Two upright plates, 70 mm apart, close a helicopter's drive frame (300 a year, outdoors). Coordinates are (forward of mast, above ground), in mm. Bearing decks: M4 at (12, −40, −90; 361) and (24, −90; 449); 3 mm dowels at (20, −98; 361) and (31, −98; 449), their spacing scattering ±0.1. Other M4: hood posts (186, 440), (−50, 449); tail clamps (−150, −262; 440); motor plate (92, 132; 433), sliding ±2. M3: spacers (172, 379), (−269, 348); electronics, 64 × 32 about (120, 466); socket (111, 129; 408). Cable clips need 4 mm holes at (0, −70, −170; 432), a grommet 10 mm at (84, 386), a fuse barb clearance at (134, 378). A shelf rests at height 454, from −82 to −282. On the port side an ear of the upper deck, which carries a servo, passes out through the plate at heights 444–454, from −24.5 to 15 with its root fillets. In the plates' own planes stand the landing gear's clamps, up to 368, from 116 to 164 and from −116 to −164, and the pump's cross block, up to 346, from −225 to −247. A 124 mm gear on the mast, heights 368–396, and a 99 mm pulley at −78, up to 422, protrude sideways with their belt. Peak torque puts 743 N fore and aft along each plate.

Everything here is a hole or an edge in one plane, so the plate is laser-cut from 2 mm 7075 sheet and stays flat. One large window lets gear, pulley and belt stand out; smaller ones take out weight between the fixings.

The notch in the top edge lets the deck's ear out and ends at 16. If it ended at 13, the port plate would not seat, because the fillet at the root of the ear still stands 0.42 mm out of the deck's side there. The fillet runs out at 15, so the notch clears it by 1 mm, and 5.75 mm of metal is left beside the M4 hole at 24.

The dowels need more care. Two round holes of 3.02 mm would take up only 0.02 mm of spacing error, and the decks scatter by 0.1. So each deck's front dowel, near the mast, has a round hole, and its rear one a slot 3.02 × 4.02 mm. The slot gives ±0.51 mm fore and aft and still levels the deck. A laser cannot hold these widths, so holes and slots are finished on a mill in one set-up.

If a single dowel took the whole 743 N, it would press on the sheet with 743 / (3 × 2) = 124 MPa, well under the alloy's yield. M4 holes are 4.5 mm, and the motor plate's are slots with 4 mm of travel.

The part in CadQuery (millimetres):

```python
"""Side plate, drawn flat: x runs forward from the mast (names in _Y), y is the height above ground (names in _Z)."""

import cadquery as cq

BOTH = (-1, 1)  # the two sides of a middle
CLEAR = {3: 3.4, 4: 4.5, 5: 5.5}
SHEET = 2
DOWEL_FREE = 3.02
DECK_T, LOWER_DECK_Z, UPPER_DECK_Z = 10, 356, 444
DECK_TOP = UPPER_DECK_Z + DECK_T
LOWER_DECK_SCREWS_Y, UPPER_DECK_SCREWS_Y = (12, -40, -90), (24, -90)
LOWER_DECK_DOWELS_Y = (20, -98)
UPPER_DECK_DOWELS_Y = (31, -98)
DOWEL_FLOAT = 1  # a deck's front dowel places it; the rear one only levels it, in a slot with this much room fore and aft
FRONT_SPACER = (172, 379)
REAR_SPACER = (-269, 348)
UNIT_Y, UNIT_Z, UNIT_HOLES = 120, 466, (64, 32)  # speed controller and regulator
SOCKET_Y, SOCKET_Z, SOCKET_HOLES = 120, 408, 18
FUSE_Y = 134
FUSE_Z = 378
FEED_HOLE = (84, 386)
FOOT_HOLE = 4
GEAR_Z = 368
MOTOR_Y = 112
MOTOR_PLATE_Z, MOTOR_PLATE_T, MOTOR_PLATE_SCREWS, MOTOR_TRAVEL = 429, 8, 40, 4
CLAMPS_Y = (-150, -262)
CLAMP_SCREW_Z = 440
CLIPS_Y = (0, -70, -170)
CLIP_Z = 432
POSTS = [(186, 440), (-50, UPPER_DECK_Z + DECK_T / 2)]
GROMMET = (6, 10, 15)
COWL_REAR = -282


def figure(corners):
    """A polygon as a sketch; the third number rounds that corner."""
    points = [(x, y) for x, y, _ in corners]
    shape = cq.Sketch().polygon([*points, points[0]])
    for x, y, radius in corners:
        shape = shape.reset().vertices(cq.selectors.NearestToPointSelector((x, y, 0))).fillet(radius)
    return shape.reset()


UNIT_PATTERN = [(i * UNIT_HOLES[0] / 2, j * UNIT_HOLES[1] / 2) for i in BOTH for j in BOTH]
RAIL_SCREWS = [(y, LOWER_DECK_Z + DECK_T / 2) for y in LOWER_DECK_SCREWS_Y]
FRAME_SCREWS = [*((y, UPPER_DECK_Z + DECK_T / 2) for y in UPPER_DECK_SCREWS_Y), *((y, CLAMP_SCREW_Z) for y in CLAMPS_Y)]
TENSION_SCREWS = [(MOTOR_Y + k * MOTOR_PLATE_SCREWS / 2, MOTOR_PLATE_Z + MOTOR_PLATE_T / 2) for k in BOTH]
DECK_DOWELS = [*((y, LOWER_DECK_Z + DECK_T / 2) for y in LOWER_DECK_DOWELS_Y), *((y, UPPER_DECK_Z + DECK_T / 2) for y in UPPER_DECK_DOWELS_Y)]
FRONT_DOWELS, REAR_DOWELS = DECK_DOWELS[::2], DECK_DOWELS[1::2]
WINDOW_SILL = GEAR_Z - 1.5

# The notch in the top edge clears the upper deck's ear and the fillets at its root.
outline = figure([(COWL_REAR, DECK_TOP, 3), (-25, DECK_TOP, 2), (-25, 440, 3), (16, 440, 3), (16, DECK_TOP, 2), (48, DECK_TOP, 10), (70, 492, 10), (170, 492, 12),
                  (196, 452, 12), (196, 425, 12), (181, 370, 6), (108, 370, 12), (84, 351, 15), (-110, 351, 4), (-114, 370, 3), (-166, 370, 3), (-170, 358, 4),
                  (-250, 358, 8), (-258, 339, 5), (COWL_REAR, 339, 5)])
windows = [
    # Gear, pulley and belt stand out through the large window.
    figure([(57, WINDOW_SILL, 5), (57, 400, 10), (30, 425, 10), (-119, 425, 5), (-119, 395, 5), (-70, 395, 10), (-57, WINDOW_SILL, 5)]),
    figure([(-134, 384, 5), (-134, 428, 5), (-160, 428, 5), (-214, 384, 4)]),
    figure([(-180, 428, 4), (-270, 428, 5), (-270, 384, 5), (-234, 384, 5)]),
    figure([(70, 400, 5), (98, 400, 5), (98, 422, 5), (70, 422, 5)]),
    figure([(144, 394, 5), (174, 394, 5), (182, 424, 5), (144, 424, 5)]),
]

result = (
    cq.Workplane("XY")
    .placeSketch(outline)
    .extrude(SHEET)
    .cut(cq.Workplane("XY").placeSketch(*windows).extrude(SHEET))
    .pushPoints([(UNIT_Y, UNIT_Z)])
    .slot2D(54, 26)
    .cutBlind(SHEET)
    .pushPoints([(-210, 441)])
    .slot2D(70, 10)
    .cutBlind(SHEET)
    .pushPoints([FEED_HOLE])
    .circle(GROMMET[1] / 2)
    .cutBlind(SHEET)
    .pushPoints([(FUSE_Y, FUSE_Z)])  # clears the fuse holder's barb
    .circle(FOOT_HOLE / 2 + 1.5)
    .cutBlind(SHEET)
    .pushPoints([(y, CLIP_Z) for y in CLIPS_Y])
    .circle(FOOT_HOLE / 2)
    .cutBlind(SHEET)
    .pushPoints(FRONT_DOWELS)
    .circle(DOWEL_FREE / 2)
    .cutBlind(SHEET)
    .pushPoints(REAR_DOWELS)
    .slot2D(DOWEL_FLOAT + DOWEL_FREE, DOWEL_FREE)
    .cutBlind(SHEET)
    .pushPoints([*FRAME_SCREWS, *RAIL_SCREWS, *POSTS])
    .circle(CLEAR[4] / 2)
    .cutBlind(SHEET)
    .pushPoints(TENSION_SCREWS)
    .slot2D(MOTOR_TRAVEL + CLEAR[4], CLEAR[4])
    .cutBlind(SHEET)
    .pushPoints([FRONT_SPACER, REAR_SPACER, *[(UNIT_Y + y, UNIT_Z + z) for y, z in UNIT_PATTERN], *[(SOCKET_Y + k * SOCKET_HOLES / 2, SOCKET_Z) for k in BOTH]])
    .circle(CLEAR[3] / 2)
    .cutBlind(SHEET)
)
```
